On a drone's folding arm, a hardened roller 10 mm across and 22 mm long presses with up to 1.0 kN on the flank of a cast aluminium nose, and needs a wearing face there that won't dent. The nose is 20 mm high and has an 8 mm reamed bore through its height; the bore's axis lies 1.5 mm behind the flank, so the bore breaks out through it, and the roller must bear in the plane of the flank. It works outdoors in spray and wash water, at 800 pieces a year.

On bare cast aluminium the roller's 50 N/mm would make about 430 MPa of contact pressure, enough to dent it and loosen the lock. A steel insert takes the contact instead.

The bore suggests a round pin with one flat. I turn it from 420 stainless to 7.96 mm, which leaves 0.04 mm for adhesive, and 20 mm long, flush with the nose. The flat is milled 1.5 mm from the axis, so that it lies in the flank's plane and 5.5 mm of steel stands behind it.

The opening in the flank is 7.4 mm wide, narrower than the pin. The bore therefore reaches round more than half of it, and it can't come out forward even if the glue lets go. It is hardened to 52 HRC and then ground. The ends have 0.4 mm chamfers, so that it enters the bore without scraping off the glue.

The model, in CadQuery:

```python
"""Lock seat. A pin with a flat. The nose's bore reaches round more than half of it."""

import cadquery as cq

NOSE_H = 20
SEAT_D = 8
SEAT_FLAT = 1.5
GLUE_GAP = 0.04

SEAT_R = (SEAT_D - GLUE_GAP) / 2

seat = (
    cq.Workplane("XY")
    .circle(SEAT_R)
    .extrude(NOSE_H)
    .faces("<Z or >Z")
    .edges()
    .chamfer(0.4)
)
flat = cq.Workplane("XY").box(
    SEAT_D - SEAT_FLAT, 2 * SEAT_D, NOSE_H, centered=(False, True, False)
).translate((-SEAT_D, 0, 0))

result = seat.cut(flat)
```
